When a small drone lands, its two skids need something soft between them and the ground. Each skid is a carbon tube of 10 mm outside diameter, held at its middle by a hard fitting whose underside comes 6.5 mm below the tube's axis. The cushion must give 3 mm before that fitting touches. On each half of the tube, 84.5 mm is free between the fitting and the rubber end cap. A hard landing puts 49 N on one skid. The cushion is pushed on over the tube's end and must stay put in wet grass without tools or clamps. Each aircraft takes four, which makes 480 a year.

The fitting sets the outside size: 6.5 mm below the axis plus 3 mm of travel asks for a radius of 9.5 mm, so the sleeve is 19 mm across. How far the foam really sinks under 49 N is to be tested.

I mould it in foam with a core for the bore, which gives a closed shape with ribs in one step. The bore is 9.7 mm on the 10 mm tube, so the sleeve grips by its own stretch.

It is 84 mm long, which fills the free length between fitting and cap. Six rounded ribs, 14 mm apart, have grooves 1.6 mm deep between them. The foam is about 4.6 mm thick under the ribs and 3 mm in the grooves. It is the same from both ends, so it can't be fitted the wrong way round.

CAD program (FreeCAD, mm):

```python
"""Foam sleeve."""

import math

import FreeCAD as App
import Part
from FreeCAD import Vector

FOAM_D, FOAM_BORE, FOAM_RIBS, RIB_L, RIB_DEPTH = 19, 9.7, 6, 14, 1.6
FOAM_L = FOAM_RIBS * RIB_L

low, high, bore = FOAM_D / 2 - RIB_DEPTH, FOAM_D / 2, FOAM_BORE / 2
radius = 3
slope = math.atan2(RIB_DEPTH, 2)  # flank angle from the axis
setback = radius * math.tan(slope / 2)  # from the sharp corner to the end of its arc


def arc_points(z, angles):
    """Points on a rib's corner arc centred at height z."""
    return [Vector(high - radius + radius * math.cos(a), 0, z + radius * math.sin(a)) for a in angles]


edges = []
for z in range(0, FOAM_L, RIB_L):
    lower = arc_points(z + 2 + setback, (-slope, -slope / 2, 0))
    upper = arc_points(z + RIB_L - 2 - setback, (0, slope / 2, slope))
    edges += [
        Part.makeLine(Vector(low, 0, z), lower[0]),
        Part.Arc(*lower).toShape(),
        Part.makeLine(lower[2], upper[0]),
        Part.Arc(*upper).toShape(),
        Part.makeLine(upper[2], Vector(low, 0, z + RIB_L)),
    ]
edges += Part.makePolygon([
    Vector(low, 0, FOAM_L),
    Vector(bore, 0, FOAM_L),
    Vector(bore, 0, 0),
    Vector(low, 0, 0),
]).Edges

profile = Part.Face(Part.Wire(edges))
sleeve = profile.revolve(Vector(0, 0, 0), Vector(0, 0, 1), 360)

result = sleeve
Part.show(result)
```
